A tracked pipe robot is hauled out backwards by a two-leg bridle, one leg on each side plate. The legs also pull the plates together, and this part must hold them apart.

The plates' inner faces are 260 mm apart. Each has an 11 mm hole for it, 32 mm above the bridle's hole. The left plate is 8 mm thick and the right one 6 mm.

The bridle takes 4 kN, with its legs 30 degrees off the line of pull, so about 1.2 kN pushes on each end.

A rubber belt turns just ahead. Its outer radius is 126 mm, and its centre lies 159 mm from the axis of the holes. Stones of 20 mm ride on it. The part has to come out whenever the belt does. Thirty a year.

A plain round bar is all this needs. Bright S235 bar of 20 mm is faced to 260 mm and tapped M10 at both ends, so two screws through the plates hold it and release it for a belt change.

The belt leaves 33 mm to the bar's axis. A radius of 10 mm keeps 23 mm free, enough for a 20 mm stone.

Strength isn't the limit. At the tapped ends 236 mm² remain, and 1.2 kN gives about 5 MPa. The bridle pulls 32 mm below the bar's axis, which adds at most 38 N m of bending, or 52 MPa on the ends' section modulus of 736 mm³. Together that is about 57 MPa, and S235 yields at 235. At 260 mm long the bar would yield before it buckled. The diameter comes from the thread instead, since 20 mm leaves a 5 mm wall round M10 and a flat ring for the plate to bear on.

The threads are 18 mm deep. The bar is painted, with the threads masked.

CAD program (CadQuery, mm):

```python
"""Spreader. It is screwed between the rear ends of the two side plates once the belt is on."""

from math import radians, tan
import cadquery as cq

SIDE_X = 130
SPREADER_D = 20
SPREADER_THREAD = 18
COARSE = {2: 0.4, 3: 0.5, 4: 0.7, 5: 0.8, 6: 1, 8: 1.25, 10: 1.5, 12: 1.75, 16: 2}
TAP_DRILL = {3: 2.5, 4: 3.3, 5: 4.2, 6: 5, 8: 6.8, 10: 8.5, 12: 10.2}


def drill_depth(d, depth):
    """How deep the core hole of a blind thread goes."""
    return depth + 2 * COARSE[d]


def tapped_hole(d, depth):
    """A blind thread from z = 0 downward, with its core hole and drill point."""
    core, floor = TAP_DRILL[d] / 2, drill_depth(d, depth)
    return (
        cq.Workplane("XZ")
        .polyline([(0, 0), (d / 2, 0), (d / 2, -depth), (core, -depth), (core, -floor), (0, -floor - core / tan(radians(59)))])
        .close()
        .revolve(360, (0, 0), (0, 1))
    )


hole = tapped_hole(10, SPREADER_THREAD).translate((0, 0, SIDE_X))

bar = (
    cq.Workplane("XY")
    .circle(SPREADER_D / 2)
    .extrude(SIDE_X, both=True)
    .faces("<Z or >Z")
    .edges()
    .chamfer(0.5)
    .cut(hole)
    .cut(hole.mirror("XY"))
)

result = bar
```
